Hose connection on a chiller's coolant header. Each chiller has two, so 3,000 are needed a year.

Heights are from the header's axis; mm.
- Header: copper tube, 22.22 outside, wall 1.1, lying level, with a 14.1 hole through its crown. The joint is brazed.
- The fitting must locate itself at the right height while it is brazed.
- Foam 5 thick is wrapped round the header afterwards.
- Hose: 16 bore, 24 outside, coming down vertically; its end stops at height 62, and up to 25 of it may be pushed on and clamped.
- Flow: 12.5 L/min of water or water and glycol, at under 0.1 bar and 5 to 35 °C.
- It may not block the header.

Everything here is round about one axis, so it is turned from C360 brass bar, which cuts freely and brazes to copper.

A 14 mm foot enters the header and a 19 mm shoulder stops on its crown, so the height sets itself. The foot is 4.1 mm long for a reason. At the sides of the hole the tube curves away, and its inner surface there lies 4.0 mm below the crown; the foot just covers the wall all round. On the centreline it reaches only 3 mm into the 20 mm bore.

The 19 mm shank ends at height 61, just under the hose's end and well above the foam. Three barbs follow on a 6 mm pitch, 16.8 mm across in the 16 mm hose, with a tapered tip to start it. The hose covers 23 mm. A 12 mm bore passes the flow at 1.8 m/s and leaves 2 mm of wall under the barbs.

The part in CadQuery (millimetres):

```python
"""Branch. z = 0 is the foot's lower end, BRANCH_FOOT above the header's axis; the hose end points to +z."""

import cadquery as cq

HEADER = (22.22, 1.1)
BRANCH_D = 14
BRANCH_BORE = 12
BRANCH_L = 78
BRANCH_FOOT = 7


def turned(*profile):
    """A round piece from its outline of (diameter, z)."""
    return (
        cq.Workplane("XZ")
        .polyline([(d / 2, z) for d, z in profile])
        .close()
        .revolve(360, (0, 0, 0), (0, 1, 0))
    )


def barbs(d, root, count=3, pitch=6):
    """Outline of a hose tail, from its root to its tip."""
    return [(d, root)] + [p for k in range(1, count + 1) for p in ((d, root + k * pitch - 0.6), (d + 0.8, root + k * pitch))] + [(d - 0.8, root + (count + 1) * pitch)]


shoulder = HEADER[0] / 2 - BRANCH_FOOT

result = turned((BRANCH_BORE, 0), (BRANCH_D, 0), (BRANCH_D, shoulder), (19, shoulder), (19, BRANCH_L - 24), *barbs(16, BRANCH_L - 24), (BRANCH_BORE, BRANCH_L))
```
